On a drone's folding two-blade propeller, each blade swings on an 8 mm shoulder bolt, the two bolts standing 76 mm apart in a clamp below the blades, and this part ties their upper ends together, 4,000 a year. Each blade pulls outward with 6.5 kN at full speed, midway up its 14.3 mm root, which is 9.65 mm above the middle of the bolt's seat in the clamp. The part lies on 26 mm plastic washers, 1 mm thick, on top of the roots, carries a 16 mm spring washer under each bolt's head, and works in rain and crop spray.

Held only at the clamp, a bolt would see 6.5 kN × 9.65 mm = 63 N m, or about 1,250 MPa. Supported at both ends it is safe, and the bar takes about half the pull, 3.1 kN.

That is plain tension between two holes, so a flat bar does it: 5 mm 6061-T6 plate, laser-cut. The two holes are then drilled to 8.1 mm, because they locate the bolts and a laser edge is too rough for that.

The waist is 14 mm wide, so the stress there is 3,100 / 70 = 44 MPa. The ends are 24 mm round, which leaves 15.9 mm of width beside the hole and 39 MPa. They also give the spring washer a full seat and cover most of the plastic washer below. Fillets of 10 mm lead from waist to ends.

The bar is the same both ways round and both ways up, so it can't be fitted wrongly. It is anodised against the spray.

The model, in OpenSCAD:

```openscad
// Blade bar.

$fn = 96;

FAR = 1000;
PIN_D = 8;
PIVOT_R = 38;
BAR_T = 5;
CLAMP_END = 26;

module through(d, length = FAR) {
    cylinder(d = d, h = length, center = true);
}

module shape() {
    offset(r = -10) offset(delta = 10) {
        square([2 * PIVOT_R, 14], center = true);
        for (a = [0, 180])
            rotate(a) translate([PIVOT_R, 0]) circle(CLAMP_END / 2 - 1);
    }
}

module bar() {
    difference() {
        linear_extrude(BAR_T) shape();
        for (a = [0, 180])
            rotate(a) translate([PIVOT_R, 0, 0]) through(PIN_D + 0.1);
    }
}

bar();
```
